A gear reducer drives our rack lift through a crank and a connecting rod, and its shaft may carry torque only. Design the crank. Distances are from the reducer's mounting face, outward.
- Reducer shaft: 32 mm, from a 45 mm shoulder at 5 to its end at 65, with a parallel key 10 x 8 x 50 between 11 and 61. Torque 400 N m, 900 at the drive's limit.
- Two tapered roller bearings, 50 mm bore, at 13 to 33 and 41 to 61, in a housing whose front face is at 61. Their preload is set by a shim behind the rear one, nominally 1 mm and picked at assembly.
- Connecting rod: 15 thick, its middle at 86.2, with a 20 mm lined bush whose flange begins at 77.2 and is rounded by 1.5 into the bore. Throw 32.3. Force up to 13.4 kN.
- In front of the housing there is room to turn within a radius of 53.

It swings slowly through some 172 degrees, but must be able to go right round. 200 a year.

I make journal, disc and pin in one piece, turned and ground from quenched and tempered 42CrMo4. A separate pin would need a seat close beside the bore, where there is little metal.

The journal is 50.02 for a press fit in the bearings. A 58 mm collar locates the front one, and a circlip groove behind the shim holds the rear. The ring is 2 thick and leans on the groove's rear wall, which is at 10, so the nominal shim of 1 mm just fills the gap to the bearing. If the 2.15 wide groove ended at 12, its rear wall would be at 9.85, and that shim would leave 0.15 of play. The shim must still be picked at assembly, to make up for the parts' tolerances and to give the preload. The disc is 14 thick with a radius of 49, and stands 2 mm off the housing.

The pin is 19.95 in diameter. The rod's middle is 9.2 from the disc, so 13.4 kN bends the pin with 123 N m, about 160 MPa. It is bent most where it meets the disc, and in a sharp corner a fatigue crack could start there. So it has a radius of 1 mm at its root, which clears the bush's rounded edge. A groove at its end takes the rod's circlip.

The bore for the reducer's shaft goes right through, with its keyway opposite the pin. Between bore and pin there are only about 6 mm; a keyway on that side would leave 3.

The part in build123d (millimetres):

```python
"""Reducer crank. One piece with its pin. Two tapered roller bearings take the rod's pull, so the reducer's shaft gives torque alone."""

from build123d import *

LEAD = 0.5  # lead-in chamfer of bores and pins
DRIVE_Y = (94, 137)
PIN_D = 20
BUSH_FLANGE = 1.5
ROD_T = 15
ROD_PLAY = 0.2
GEAR_Y = -60
GEAR_SHAFT = 32
GEAR_THROW = 32.3
ROLLER_BORE = 50
ROLLER_T = 20
SHIM_T = 1
SHOULDER_W = 8
HOUSING_L = 61
ROD_OFF = ROD_PLAY + BUSH_FLANGE  # from the disc's face to the rod
CLIP_OFF = ROD_OFF + ROD_T + ROD_PLAY  # from the disc's face to the circlip


def turned(points):
    """An outline in radius and height, revolved about Z."""
    return Solid.revolve(Plane.XZ * Face(Wire.make_polygon(points)), 360, Axis.Z)


def slab(x, y, z):
    return Solid.make_box(x[1] - x[0], y[1] - y[0], z[1] - z[0], Plane((x[0], y[0], z[0])))


def bore(d, z0, z1, lead=LEAD, top=None):
    """A through bore with a lead-in at both ends; the top one may differ."""
    r, top = d / 2, top or lead
    return turned([(0, z0), (r + lead, z0), (r, z0 + lead), (r, z1 - top), (r + top, z1), (0, z1)])


ABOUT = Rot(0, 0, 180)
PIN_END = 4.3  # circlip groove and the end beyond it
GROOVES = {20: (19, 1.3, 1.2), 30: (28.6, 1.6, 1.5), 14: (13.4, 1.1, 1), 50: (47, 2.15, 2)}  # DIN 471: groove diameter and width, ring thickness


def grooved_end(d, size, z, end):
    """Outline of a shaft's end from its DIN 471 groove at z."""
    groove, width, _ = GROOVES[size]
    return [(d / 2, z), (groove / 2, z), (groove / 2, z + width), (d / 2, z + width), (d / 2, end - LEAD), (d / 2 - LEAD, end), (0, end)]


PIN_RUN = PIN_D - 0.05
PIN_ROOT = 1  # radius where the pin meets the disc; it clears the bush's rounded edge
KEYS = {30: (8, 7, 4, 3.3), 32: (10, 8, 5, 3.3), 19: (6, 6, 3.5, 2.8), 14: (5, 5, 3, 2.3)}  # DIN 6885: width, height, depth in the shaft and in the hub


def rod_end(face):
    """Outline of a pin's end, beyond the rod that runs beside the disc's face."""
    return grooved_end(PIN_RUN, 20, face + CLIP_OFF, face + CLIP_OFF + PIN_END)


def keyed_bore(d, length):
    """A bore with its DIN 6885 keyway toward +X."""
    width, _, _, depth = KEYS[d]
    return bore(d, 0, length).fuse(slab((0, d / 2 + depth), (-width / 2, width / 2), (0, length)))


CRANK_END, ROLLERS = 5.5, (HOUSING_L - 2 * ROLLER_T - SHOULDER_W, HOUSING_L - ROLLER_T)
CRANK_CLIP, CRANK_DISC, CRANK_R, CRANK_COLLAR = ROLLERS[0] - SHIM_T, (HOUSING_L + 2, DRIVE_Y[1] + GEAR_Y), 49, 58
JOURNAL = ROLLER_BORE + 0.02


def journal_section():
    (groove, width, ring), r, (back, front) = GROOVES[ROLLER_BORE], JOURNAL / 2, CRANK_DISC
    wall = CRANK_CLIP - ring  # the groove's rear wall, on which the circlip leans
    return [(0, CRANK_END), (r - LEAD, CRANK_END), (r, CRANK_END + LEAD), (r, wall), (groove / 2, wall), (groove / 2, wall + width), (r, wall + width), (r, HOUSING_L),
            (CRANK_COLLAR / 2, HOUSING_L), (CRANK_COLLAR / 2, back), (CRANK_R, back), (CRANK_R, front), (0, front)]


face = CRANK_DISC[1]
with BuildPart() as crank:
    add(turned(journal_section()))
    with Locations((GEAR_THROW, 0)):
        add(turned([(0, face), (PIN_RUN / 2, face), *rod_end(face)]))
    fillet(crank.edges().sort_by_distance((GEAR_THROW, PIN_RUN / 2, face))[0], PIN_ROOT)
    with Locations(Pos(0, 0, CRANK_END) * ABOUT):
        add(keyed_bore(GEAR_SHAFT, face - CRANK_END), mode=Mode.SUBTRACT)

result = crank.part
```
